Fingers cannot reach the two latches of this fibre connector, so this part works them from behind. From the plug noses and axis, the latch tips stand 3.125 mm to each side, 2.3 wide narrowing to 1.6, with ramps rising from 5.5 high at 12.4 to 8.55 at 14.7; 3 mm of pull must press them down, with 20 N at most, and 60 N must do no harm. The port reaches to 11.5. The connector's flat top is 3.35 high and carries a stop, 3.5 wide, from 23.75 to 24.6; a 1.2 return spring, 7 long, 4.1 high, pushing forward from 23.75; and a fixed oval, 9 × 4.6, centred at 22, underside 4.75 high, on two legs 3.4 long, 0.75 thick and 3.0 overall. A boot below tapers from 6.1 diameter at 32.5 to 2.7 at 57. The grip belongs beyond 50, ending by 72; 400,000 a year.

Two windows in a raised crossbar let the latch tips through, and their front edges are the cams that ride up the ramps. The windows narrow from 2.5 to 1.75 mm, as the tips do. The nose stops at 11.8, 0.3 mm short of the port.

The ramps push the tab upward, so a ledge 1.2 mm thick runs between the connector's top and the oval, with 0.2 mm of play in height. The slot below it spans 17.3 to 24.6: its rear end rests on the stop, and its front end meets the legs after 3 mm. A narrower slot ahead seats the spring.

The neck follows the boot down. The slot's end bears on the legs with 60 N / (2 × 0.75 × 1.2 mm²) = 33 MPa, so the tab is moulded in tough polycarbonate. The grip is 6.2 mm wide and ends at 65, with four finger grooves a side and a shallow thumb dish. It is cored from below, because a solid block that thick would sink.

CAD program (CadQuery, mm):

```python
"""Pull tab."""

import cadquery as cq

PITCH = 6.25
BEAM_W = 2.3
RAMP_FOOT = (-12.4, 5.5)
KNEE = (-13.1, 4.55)
LATCH_END = -15.2
TIP_W, STROKE = 1.6, 3
PLAY = 0.15
FIT = 0.05
PAD_REAR = -24.6
BOOT_X = -32.5
TAB_FRONT, TAB_W, TAB_HEAD_X, TAB_END = -11.8, 10.6, -26.3, -65
TAB_UNDER, TAB_TOP, BAR_TOP, LEDGE_Z = 3.5, 5.65, 7, 4.7  # the crossbar rises with the latch tips
TAB_NOSE_Z, WAIST = 5.7, (-38.5, 3, 4.5)  # the waist: x, underside, top
NECK_W, GRIP_W, GRIP_X, GRIP_TOP = 4, 6.2, -55, 5
RIB_X, RIB_PITCH, RIBS = -57.3, 1.1, 4
DISH_X, DISH_L, DISH_W, DISH_DEPTH = -59.5, 8, 4, 0.3
OVAL_X = -22
OVAL_L = 9
OVAL_W = 4.6
GUIDE_W = 3.5
LEG_L = 3.4
TAB_SPRING_D = 1.2
TAB_SPRING_L = 7
STOP_X = OVAL_X - LEG_L / 2 - FIT
PLUG_Y = (-PITCH / 2, PITCH / 2)


def both_sides(half):
    """An outline that is symmetric about the axis, given by its half on the +y side."""
    return [*half, *[(x, -y) for x, y in half[::-1]], half[0]]


def latch_windows():
    """The tab's two windows, in which the latch tips rise and sink. Their front edges are the cams."""
    (bar_x, bar_z), rear, swing = RAMP_FOOT, LATCH_END - 0.6, 0.5  # a tip swings back as it sinks
    side = (
        cq.Workplane("XZ", origin=(0, TAB_W / 2, 0))
        .polyline([(TAB_FRONT, TAB_UNDER), (TAB_FRONT, bar_z), RAMP_FOOT, (bar_x - 1.05, BAR_TOP),
                   (rear, BAR_TOP), (rear - swing, TAB_UNDER)])
        .close()
        .extrude(TAB_W)
    )
    plan = (
        cq.Sketch()
        .push([(0, y) for y in PLUG_Y])
        .polygon(both_sides([(rear - swing, (TIP_W + PLAY) / 2), (KNEE[0], BEAM_W / 2 + 0.1),
                             (TAB_FRONT, BEAM_W / 2 + 0.1)]))
    )
    return side.intersect(cq.Workplane().placeSketch(plan).extrude(BAR_TOP))


windows, (waist_x, waist_under, waist_top) = latch_windows(), WAIST

# From above: head, neck and grip
plan = (
    cq.Sketch()
    .polygon(both_sides([(0, TAB_W / 2), (TAB_HEAD_X + 1, TAB_W / 2), (TAB_HEAD_X - 1.2, NECK_W / 2), (-40, NECK_W / 2),
                         (-50, 2.6), (GRIP_X + 1, GRIP_W / 2), (TAB_END - 1, GRIP_W / 2)]))
    .vertices(cq.selectors.BoxSelector((TAB_END, -TAB_W, -1), (TAB_FRONT, TAB_W, 1)))
    .fillet(2.5)
)

# From the side: crossbar, head, a neck that follows the boot, and the grip
side = (
    cq.Sketch()
    .polygon([(TAB_FRONT, TAB_NOSE_Z), (TAB_FRONT - 0.1, BAR_TOP), (-15.7, BAR_TOP), (-18, TAB_TOP), (TAB_HEAD_X, TAB_TOP),
              (waist_x, waist_top), (GRIP_X, GRIP_TOP), (TAB_END, 4.6), (TAB_END, 1.4), (GRIP_X, 1.85),
              (waist_x, waist_under), (BOOT_X, TAB_UNDER), (-14.8, TAB_UNDER), (-12.8, 4.4), (TAB_FRONT, TAB_NOSE_Z)])
    .vertices(cq.selectors.BoxSelector((TAB_HEAD_X - 1, 0, -1), (TAB_FRONT - 0.5, BAR_TOP + 1, 1)))
    .fillet(1.5)
    .reset()
    .vertices("<X or >X or >>X[-2]")
    .fillet(0.45)
)

tab = (
    cq.Workplane()
    .placeSketch(plan)
    .extrude(2 * BAR_TOP)
    .intersect(cq.Workplane("XZ", origin=(0, TAB_W, 0)).placeSketch(side).extrude(2 * TAB_W))
    .edges("(not (|Y or |Z)) or (|Z and <X)")
    .fillet(0.35)
    .cut(windows)
    .cut(cq.Workplane(origin=(TAB_FRONT, 0, BAR_TOP)).box(1, 3.2, BAR_TOP))
)

# Oval recess for the button; under it the slot that guides and stops the tab, and the seat of its spring
oval = (
    cq.Sketch()
    .push([(OVAL_X, 0), (OVAL_X + STROKE, 0)])
    .ellipse(OVAL_L / 2 + 0.1, OVAL_W / 2 + 0.1)
    .reset()
    .push([(OVAL_X + STROKE / 2, 0)])
    .rect(STROKE, OVAL_W + 0.2)
    .reset()
    .clean()
)
guide = (
    cq.Sketch()
    .polygon(both_sides([(PAD_REAR, GUIDE_W / 2 + 0.1), (OVAL_X + LEG_L / 2 + STROKE, GUIDE_W / 2 + 0.1)]))
    .polygon(both_sides([(STOP_X, (TAB_SPRING_D + PLAY) / 2), (STOP_X + TAB_SPRING_L, (TAB_SPRING_D + PLAY) / 2)]))
    .clean()
)
tab = tab.cut(cq.Workplane(origin=(0, 0, LEDGE_Z)).placeSketch(oval).extrude(BAR_TOP))
tab = tab.cut(cq.Workplane().placeSketch(guide).extrude(BAR_TOP))

# A shallow dish for the thumb
dish = (
    cq.Workplane(cq.Plane(origin=(GRIP_X, 0, GRIP_TOP - DISH_DEPTH), xDir=(25, 0, 1), normal=(-1, 0, 25)))
    .center(DISH_X - GRIP_X, 0)
    .slot2D(DISH_L - 1, DISH_W - 1)
    .extrude(2 * DISH_DEPTH, taper=-60)
)
tab = tab.cut(dish)

# Finger grooves in both sides of the grip
ribs = cq.Workplane(origin=(RIB_X - RIB_PITCH * (RIBS - 1) / 2, 0, 0))
tab = tab.cut(ribs.rarray(RIB_PITCH, GRIP_W, RIBS, 2).slot2D(1.1, 0.6, 90).extrude(BAR_TOP))
tab = tab.cut(ribs.pushPoints([(0, -GRIP_W / 2), (0, GRIP_W / 2)]).rect(RIB_PITCH * (RIBS - 1), 0.4).extrude(BAR_TOP))

# Coring under the grip
tab = tab.cut(cq.Workplane(origin=(-54.5, 0, 0)).slot2D(18, 2.4).extrude(3.3, taper=1))

result = tab
```
